Each blade of an air damper turns through 90° on a shaft across the frame. From the frame's middle, bushes of 20 mm bore sit between 1,221 and 1,236 mm on both sides. On one side a crank 12 mm thick with a 20 mm bore is welded on, between 1,237 and 1,249 mm. On the other, an actuator's clamp for a 20 mm shaft grips one shaft of each set of eight between 1,239 and 1,305 mm; it gives 40 Nm. A folded steel blade 2,436 mm long is welded along the shaft and stiffens it against bending. The air is damp and unheated, and 640 shafts a year are wanted.

At 640 a year, the less machining the better. Bright bar of S235 at 20 mm already has the bushes' size, so only the ends are turned, to 19.9 mm, which gives 0.1 mm of running clearance. S235 welds readily to blade and crank. Left bare it rusts in this damp air, and rust can seize a journal in so small a clearance. So after welding, the bar is painted between its shoulders and the journals are oiled; they stay free of paint, which would fill the 0.1 mm. Where the actuator's clamp grips, the oil is wiped off, or the clamp could slip.

The full 40 Nm puts 26 MPa of torsion in the journal. Over its length the bar twists by about 4.5° under it. The welded blade hardly helps: it is an open section of 1.5 mm sheet and adds only some 2% in torsion. The other seven blades are driven through the crank at the far end, so at full torque they lag by as much. That costs little air when they are open, but blades that drag on closing can stay up to 12 mm ajar at their edges. The 20 mm bar has nothing to cure this lag.

The shoulders stand at 1,217 mm, 4 mm inside each bush, and the blade's ends come within 3 mm of it. With 1 mm between crank and bush, the shaft has 4 mm of end play and can't bind in a frame that is slightly out of size.

One end stops at 1,249 mm, flush with the crank. The other runs on to 1,307 mm for the clamp. All shafts have this tail, so there is one piece to make and stock.

The part in FreeCAD (millimetres):

```python
"""Damper shaft."""

import FreeCAD as App
import Part
from FreeCAD import Vector

DAMPER_HALF = 1230
DAMPER_SHAFT = 20
CRANK_T = 12
CRANK_Y = 1237
DAMPER_SHAFT_Y, DAMPER_SHOULDER, DAMPER_JOURNAL = (-CRANK_Y - CRANK_T, CRANK_Y + 70), DAMPER_HALF - 13, DAMPER_SHAFT - 0.1
Y = Vector(0, 1, 0)


def rod(point, way, d, length):
    """A cylinder from point along way."""
    return Part.makeCylinder(d / 2, length, point, way)


def make_damper_shaft():
    """After welding it is painted between its shoulders; the journals are only oiled."""
    shaft = rod(Vector(0, -DAMPER_SHOULDER, 0), Y, DAMPER_SHAFT, 2 * DAMPER_SHOULDER)
    journal = rod(Vector(0, DAMPER_SHAFT_Y[0], 0), Y, DAMPER_JOURNAL, DAMPER_SHAFT_Y[1] - DAMPER_SHAFT_Y[0])
    return shaft.fuse(journal).removeSplitter()


result = make_damper_shaft()
Part.show(result)
```
